- A finger lever under a valve handle: at rest it locks the handle's angle, squeezed it frees it.
- Datum: stem axis, z = 0 at the hub's underside, y along the arm.
- Pivot: 5 mm pin at y 38.5, z 12, between cheeks 7.6 apart there and 7.2 below z = 5.2. A ledge between them at z = 5.2, inward of y = 21, catches the nose when the handle is off the valve.
- Fixed plate, z = -5.5 to -0.5, radius 20.25: notches with roots at 16.9, 2 wide at radius 17.4, flanks 7.5 degrees a side. It must be clear after 16 degrees of squeeze. Under the notch in line with the pipe and the next one on either side, 15 degrees off, lugs run down from z = -5.5, out to radius 19.5 and 20.1.
- Spring: 13 outside, 10 inside, pressing down at y 58.5, z 15, with 26 N at rest and 57 N squeezed.
- A rib in the handle at y = 128 ends the squeeze. The channel above is 15 wide inside at the spring, 12 at y = 150.
- Finger force at most 40 N; grip of 250 N survived; 1.44 kN sideways at the notch.
- Hosed down, no grease. 5,000 a year.

The tooth decides the material: 1.44 kN on a tip 2 mm wide needs aged 17-4PH. The curved outline, tooth and spring seat come from investment casting; only the pivot is drilled and reamed, to 5.2 mm.

The tooth has the notch's own flanks and stops at radius 17.4, so it wedges before it reaches the root. It leaves on an arc about the pivot, 0.6 mm outward for each 1 mm of travel, so at 7.5 degrees it holds itself down to a friction of about 0.6 x tan 7.5 = 0.08. At 1.44 kN the spring lowers that to about 0.06; below that the tooth is pushed out. Its foot runs about 10 mm up the nose, which spreads the side load. Since the nose lies below and inward of the pivot, a 16 degree squeeze swings it down and out, over 1 mm clear of the plate. On the way it has to pass the plate's lugs, which come as near as 25.4 mm to the pivot. A square lower corner on the tooth would swing at 27.1 mm and, in the three middle notches, strike the lug after about 1.4 degrees, so the handle couldn't be freed with the valve open. A bevel 3 mm long and 3.9 high therefore takes that corner off; what is left swings within 24.8 mm, over 0.5 clear of the lugs. About 6.5 mm2 of flank still bears in the notch, so 1.44 kN presses on it with some 220 MPa, well within aged 17-4PH.

The lever is 7 mm thick, with 0.2 mm of play where the cheeks guide its nose. The spring acts 20 mm from the pivot and the fingers about 70, so the spring asks 7.5 to 16 N of them. A pad of 13.4 mm with a spigot centres the coil. The grip's edges are rounded to 1.5 mm, and it ends in a hook at y = 149.5.

CAD program (FreeCAD, mm):

```python
"""Trigger."""

import math

import FreeCAD as App
import Part
from FreeCAD import Vector

NOTCH_FLANK = 7.5
TOOTH_TIP, TOOTH_W = 17.4, 2  # the tooth wedges on its flanks, clear of the root
BEVEL_Y, BEVEL_Z = 3, 3.9  # off the tooth's lower corner, which would strike the plate's lugs
CAST_FILLET = 0.6
HUB_PLAY = 0.5  # over the plate
HUB_H = 32
PIVOT = (38.5, 12)
PIVOT_HOLE = 5.2
REST_Y = 21
TRIGGER_W = 7
TRIGGER_ROUND = 1.5
SPRING_Y = 58.5
SPRING_FOOT = 15
SPRING_PAD, SPIGOT_D, SPIGOT_H = 13.4, 8.5, 3
TRIGGER_BACK = [(27, 7, 2), (36.5, 19.5, 5), (49.5, SPRING_FOOT, 20), (66.5, SPRING_FOOT, 30), (88, 11, 150), (104, 9, 150), (121, 7.8, 150)]
TRIGGER_HOOK = [(149.5, 7, 5.5), (149.5, -3, 1.8), (144.5, -3, 1.8), (144.5, 1.2, 1.8)]
TRIGGER_GRIP = [(133, -0.5, 40), (122, 0.5, 40), (112, -0.1, 40), (100, 1.8, 40), (91, 2.3, 40), (67, 7.1, 60), (52, 7.3, 30), (30, 1.5, 2)]
NOSE_R, NOSE_Z, NOSE_TOP = 21.4, -5, 4.5


def tan(degrees):
    return math.tan(math.radians(degrees))


def rounded_face(corners):
    """Face of a polygon, from the point and the radius of each corner; radius 0 leaves it sharp."""
    arcs = []
    for i, (point, radius) in enumerate(corners):
        before = (corners[i - 1][0] - point).normalize()
        after = (corners[(i + 1) % len(corners)][0] - point).normalize()
        half = before.getAngle(after) / 2
        reach = radius / math.tan(half)
        middle = point + (before + after).normalize() * (radius / math.sin(half) - radius)
        arcs.append((point + before * reach, middle, point + after * reach))
    edges = []
    for i, (start, middle, end) in enumerate(arcs):
        if corners[i][1] > 0:
            edges.append(Part.Arc(start, middle, end).toShape())
        edges.append(Part.makeLine(end, arcs[(i + 1) % len(arcs)][0]))
    return Part.Face(Part.Wire(edges))


def wedge(start, reach, z):
    """Outline of a notch, or of the tooth that enters it, along Y; both have the same flanks."""
    (x1, y1), (x2, y2) = [(TOOTH_W / 2 + (y - TOOTH_TIP) * tan(NOTCH_FLANK), y) for y in (start, start + reach)]
    return rounded_face([
        (Vector(x1, y1, z), CAST_FILLET),
        (Vector(x2, y2, z), 0),
        (Vector(-x2, y2, z), 0),
        (Vector(-x1, y1, z), CAST_FILLET),
    ])


def on_nose(z):
    """The point of the nose's arc, which is struck from the pivot, at height z."""
    return PIVOT[0] - math.sqrt(NOSE_R ** 2 - (PIVOT[1] - z) ** 2), z


def trigger_casting():
    y, z = PIVOT
    side = -TRIGGER_W / 2
    across = Vector(TRIGGER_W, 0, 0)

    outline = TRIGGER_BACK + TRIGGER_HOOK + TRIGGER_GRIP
    lever = rounded_face([(Vector(side, py, pz), radius) for py, pz, radius in outline]).extrude(across)
    rims = [e for e in lever.Edges if abs(e.CenterOfMass.x) > TRIGGER_W / 2 - 0.01]
    lever = lever.makeFillet(TRIGGER_ROUND, rims)

    # the nose, which the cheeks guide
    pivot = Vector(side, y, z)
    foot, top = Vector(side, *on_nose(NOSE_Z)), Vector(side, *on_nose(NOSE_TOP))
    middle = pivot + (foot + top - pivot * 2).normalize() * NOSE_R
    arc = Part.Arc(foot, middle, top).toShape()
    lines = Part.makePolygon([
        top,
        Vector(side, REST_Y + 1, NOSE_TOP),
        Vector(side, y - 3, z + 3),
        Vector(side, y, z - 5),
        Vector(side, foot.y + 1.5, NOSE_Z),
        foot,
    ])
    nose = Part.Face(Part.Wire([arc] + lines.Edges)).extrude(across)

    # the tooth
    tooth = Part.Face(Part.makePolygon([
        Vector(side, TOOTH_TIP + BEVEL_Y, NOSE_Z),
        Vector(side, foot.y + 1, NOSE_Z),
        Vector(side, TOOTH_TIP + 3, NOSE_TOP),
        Vector(side, TOOTH_TIP, -HUB_PLAY),
        Vector(side, TOOTH_TIP, NOSE_Z + BEVEL_Z),
        Vector(side, TOOTH_TIP + BEVEL_Y, NOSE_Z),
    ])).extrude(across)
    tooth = tooth.common(wedge(TOOTH_TIP, 10, -HUB_H).extrude(Vector(0, 0, 2 * HUB_H)))

    # the spring's seat and spigot
    pad, spigot = SPRING_PAD / 2, SPIGOT_D / 2
    profile = [
        (0, -SPIGOT_H - 2, 0),
        (pad, -SPIGOT_H + 1, 0),
        (pad, 0, 0),
        (spigot, 0, CAST_FILLET),
        (spigot - 1, SPIGOT_H, 0),
        (0, SPIGOT_H, 0),
    ]
    seat = rounded_face([(Vector(0, SPRING_Y + r, SPRING_FOOT + h), radius) for r, h, radius in profile])
    seat = seat.revolve(Vector(0, SPRING_Y, 0), Vector(0, 0, 1), 360)

    casting = lever
    for piece in (nose, tooth, seat):
        casting = casting.fuse(piece).removeSplitter()
    return casting


pivot_hole = Part.makeCylinder(PIVOT_HOLE / 2, TRIGGER_W + 2, Vector(-TRIGGER_W / 2 - 1, *PIVOT), Vector(1, 0, 0))

result = trigger_casting().cut(pivot_hole)
Part.show(result)
```
